A ground roller carries a flail mower at its set height, and this part is the shaft at each end of it, 400 a year. Measured inward from the side bracket's inner face, a bearing insert of 25 mm bore, locked by set screws, reaches from 2 to 36 mm, with its row of balls at 16 mm. The roller's end disc, 12 mm thick with a 35.3 mm hole, lies from 51 to 63 mm, and the part is welded to it. Each end carries about 2.2 kN at rest, and should stand three times that over stones. It turns slowly in mud and wet grass, and must not rub on the bracket.

The shock load is 3 × 2.2 = 6.6 kN, taken at the insert's row of balls. The bearing fixes the journal at 25 mm, and the shoulder is 20 mm from the load, so the stress there is 6,600 × 20 / 1,534 = 86 MPa. S355 carries that and welds to the disc without preheating.

Past the insert the load's lever grows, so the shaft steps up to 35 mm. At the disc's outer face the stress is then only about 55 MPa. The step also stops the insert from moving inward.

The journal is 34 mm long and ends 2 mm short of the bracket, so it can't rub. The thick part is 51 mm long, passes through the disc and ends 24 mm beyond it. I turn the stub from each end and chamfer its ends by 1 mm, to lead it into disc and bearing. The roller is painted after welding, with the journal masked.

The model, in CadQuery:

```python
"""Gauge stub. z is the distance from the roller's middle."""

import cadquery as cq

MOWER_X = 687
GAUGE_X = 630
GAUGE_STUB = (35, 25)
BRACKET_T = 10
BRACKET_X = MOWER_X - BRACKET_T

(big, small), root, shoulder = GAUGE_STUB, GAUGE_X - 40, BRACKET_X - 36

result = (
    cq.Workplane("XY", origin=(0, 0, root))
    .circle(big / 2)
    .extrude(shoulder - root)
    .edges("%CIRCLE")
    .chamfer(1)
    .faces(">Z")
    .workplane()
    .circle(small / 2)
    .extrude(BRACKET_X - 2 - shoulder)
    .faces(">Z")
    .edges()
    .chamfer(1)
)
```
